- Keeps a drive wheel's two ball bearings in their housing when the wheel is pushed sideways.
- Bearings: 25 x 52 x 15. The outer one ends flush with the housing's face. Touch only its outer ring.
- Housing face: 156 long, 76 high, with four M5 threads at ±32 x ±32 about the axle.
- A hub boss of 32 diameter turns through the middle. From 8 mm outside the housing's face, the hub widens to 160 and sweeps past everything.
- Side force: about 0.7 kN at most, when the tyre slips sideways on a bump.
- Indoor floor dust. The bearings are sealed.
- Quantity: 100 a year.

With 8 mm between the housing and the turning hub, the cap has to be thin. A 3 mm S235 plate with low M5 button heads stands out 5.75 mm in all, which leaves just over 2 mm to the hub.

The bore is 45 mm. It overlaps the 52 mm outer ring by 3.5 mm all round, and leaves 6.5 mm to the 32 mm boss. A force of 0.7 kN spread over that ring and four screws is a light load for the plate.

The outside is 76 mm square, flush with the housing's height, with 7 mm corner radii. Four 5.5 mm holes match the threads.

All features go through a flat plate, so laser cutting makes it complete. Zinc plating protects it.

The part in build123d (millimetres):

```python
"""Bearing cap."""

from build123d import *

THIN_T = 3
FLANGE = 76
FLANGE_HOLES = [(u, v) for u in (-32, 32) for v in (-32, 32)]
CLEAR = {3: 3.4, 4: 4.5, 5: 5.5, 6: 6.6, 8: 9}
CUT = Mode.SUBTRACT
AXES = {"x": Vector(1, 0, 0), "y": Vector(0, 1, 0), "z": Vector(0, 0, 1)}


def across(axis, at):
    return {"x": Plane.YZ.offset(at), "y": Plane.XZ.offset(-at), "z": Plane.XY.offset(at)}[axis]


def outline(corners):
    """A sketch through corners (u, v) or (u, v, radius)."""
    with BuildSketch() as sketch:
        Polygon(*[corner[:2] for corner in corners], align=None)
        for u, v, radius in (corner for corner in corners if len(corner) == 3 and corner[2]):
            fillet(sketch.vertices().sort_by_distance((u, v, 0))[0], radius)
    return sketch.sketch


def rect(u0, u1, v0, v1, radius=0):
    return [(u0, v0, radius), (u1, v0, radius), (u1, v1, radius), (u0, v1, radius)]


def centred(size, at=(0, 0), radius=0):
    return rect(at[0] - size[0] / 2, at[0] + size[0] / 2, at[1] - size[1] / 2, at[1] + size[1] / 2, radius)


def prism(axis, start, end, shape, mode=Mode.ADD):
    """Extrudes a sketch, or an outline's corners, along an axis from start to end."""
    sketch = outline(shape) if isinstance(shape, list) else shape
    extrude(across(axis, start) * sketch, abs(end - start), dir=AXES[axis] * (1 if end > start else -1), mode=mode)


def rounds(axis, start, end, d, centres=((0, 0),), mode=Mode.ADD):
    with BuildSketch() as sketch:
        with Locations(*centres):
            Circle(d / 2)
    prism(axis, start, end, sketch.sketch, mode)


def holes(axis, start, end, d, centres=((0, 0),)):
    rounds(axis, start, end, d, centres, CUT)


with BuildPart() as cap:
    prism("z", 0, THIN_T, centred((FLANGE, FLANGE), radius=7))
    holes("z", 0, THIN_T, 45)
    holes("z", 0, THIN_T, CLEAR[5], FLANGE_HOLES)

result = cap.part
```
